- Fixed core of a drone's rotor motor: it carries the windings and both shaft bearings.
- Datum: mounting face z 0, on the shaft's axis, up positive, mm.
- Mount below: four M4 × 12 screws on a 56 circle through a 4 mm plate; a cup takes a 36 mm pilot.
- Stator: 40 mm bore, 28 long, its lower end at z 16, bonded on. Its windings hang down to z 11, 26 to 39 from the axis.
- Bearings: two 6002 (15 × 32 × 9), lower faces at z −1 and 41. Lift pulls the lower one upward.
- Turning bell: rim at z 5, 93 mm bore.
- Three phase wires leave downward, 31 from the axis, through a 14 mm hole in the mount. A soft bush lines it, and its 13.8 mm neck reaches up through the flange to z 4.5.
- Peak 215 N lift and 9.9 N m.
- Open to spray. 20,000 a year.

Bearings and stator must share one axis, so their seats belong on one piece. It is die-cast in A380 close to shape, then turned at the fits, tapped and painted.

The flange is 92 mm across and 4 mm thick, which leaves 1 mm under the bell's rim. The hub is 39.96 mm outside for the bonded stator, which rests on a 1.5 mm shoulder at z 16. Peak torque puts only 9,900 / (20 × 3,519) = 0.14 MPa on the bond.

Both bearings sit in 31.98 mm bores, 42 mm apart, with 4 mm of wall around the upper one. A narrower bore between them leaves a shoulder for each. The lower shoulder takes the rotor's lift, so no glue or press fit has to.

Bosses thicken the flange to 9 mm at the screws, which leaves 2 mm under the windings, and an M4 × 12 gets 8 mm of thread. Four 14 mm holes pierce the flange midway between the screws, so in any of the four positions one of them meets the mount's wire hole.

The model, in build123d:

```python
"""Motor base."""

import math
from build123d import *

MOTOR_CIRCLE, PHASE_X, PHASE_D, PILOT_D = 56, -31, 14, 36
BASE_R = 46
BASE_T = 4
HUB_R = 20
HUB_TOP = 50
STATOR_Z = 16
BEARING_D = 32
BEARING_W = 9
BEARING_Z = (-1, 41)
BEARING_SEAT = BEARING_D - 0.02  # N7 for bearing 6002
UP, DOWN = (0, 0, 1), (0, 0, -1)


def tan(angle):
    return math.tan(math.radians(angle))


def polar(r, angle):
    return r * math.cos(math.radians(angle)), r * math.sin(math.radians(angle))


def bolt_circle(d, count=4, first=45):
    return [polar(d / 2, first + k * 360 / count) for k in range(count)]


def outline(points, plane=Plane.XY, r=0, inset=0):
    """Sketch of a polygon, moved inward by inset. Corners take r, or the radius that stands third in their point."""
    if sum(a[0] * b[1] - b[0] * a[1] for a, b in zip(points, points[1:] + points[:1])) < 0:
        points = points[::-1]
    corners = []
    for a, b, c in zip(points[-1:] + points[:-1], points, points[1:] + points[:1]):
        come, go = Vector(b[0] - a[0], b[1] - a[1]).normalized(), Vector(c[0] - b[0], c[1] - b[1]).normalized()
        inward = Vector(-come.Y - go.Y, come.X + go.X) / (1 + come.dot(go))
        radius = b[2] if len(b) > 2 else r
        corners.append((Vector(b[0], b[1]) + inward * inset, radius and radius - math.copysign(1, come.cross(go).Z) * inset))
    with BuildSketch(plane) as sketch:
        Polygon(*[(p.X, p.Y) for p, _ in corners], align=None)
        for p, radius in corners:
            if radius > 0:
                fillet(sketch.vertices().sort_by_distance(p)[0], radius)
    return sketch.sketch


def turned(points, inset=0, mode=Mode.ADD):
    """Feature: a profile of (r, z) turned about z."""
    revolve(outline(points, Plane.XZ, inset=inset), Axis.Z, mode=mode)


def post(at, d, height, draft=0, way=UP, mode=Mode.ADD):
    """Feature: a round boss, d across at its root and narrowing by the draft."""
    plane, tip = Plane(at, z_dir=way), d / 2 - height * tan(draft)
    add(Solid.make_cone(d / 2, tip, height, plane) if draft else Solid.make_cylinder(d / 2, height, plane), mode=mode)


def hole(at, d, depth, draft=0, way=UP):
    """Feature: a hole, d across at its mouth."""
    post(at, d, depth, draft, way, Mode.SUBTRACT)


PILOT_H, BASE_BOSS, SHOULDER_R, WEB_R, WEB_LEAN, HUB_PLAY = 3, 9, 21.5, 14, 0.5, 0.04


def base_bosses():
    """Feature: the cast screw bosses and four holes; one takes the phase wires, and the mount's plate shuts the others."""
    for x, y in bolt_circle(MOTOR_CIRCLE):
        post((x, y, BASE_T - 1), 9, BASE_BOSS - BASE_T + 1, 3)
    for x, y in bolt_circle(-2 * PHASE_X, first=0):
        hole((x, y, BASE_T + 1), PHASE_D + 0.5, BASE_T + 2, 3, DOWN)


seat = BEARING_SEAT / 2
with BuildPart() as base:
    turned([(seat + 0.4, -PILOT_H), (PILOT_D / 2 - 0.4, -PILOT_H), (PILOT_D / 2, 0.4 - PILOT_H), (PILOT_D / 2, 0), (BASE_R, 0), (BASE_R, BASE_T), (SHOULDER_R + 0.5, BASE_T, 1), (SHOULDER_R, STATOR_Z), (HUB_R - HUB_PLAY / 2, STATOR_Z),
            (HUB_R - HUB_PLAY / 2, HUB_TOP - 0.5), (HUB_R - HUB_PLAY / 2 - 0.5, HUB_TOP), (seat + 0.4, HUB_TOP), (seat, HUB_TOP - 0.4), (seat, BEARING_Z[1]), (WEB_R, BEARING_Z[1]),
            (WEB_R - WEB_LEAN, (sum(BEARING_Z) + BEARING_W) / 2), (WEB_R, BEARING_Z[0] + BEARING_W), (seat, BEARING_Z[0] + BEARING_W), (seat, 0.4 - PILOT_H)])
    base_bosses()
    for x, y in bolt_circle(MOTOR_CIRCLE):
        hole((x, y, 0), 4, BASE_BOSS)

result = base.part
```
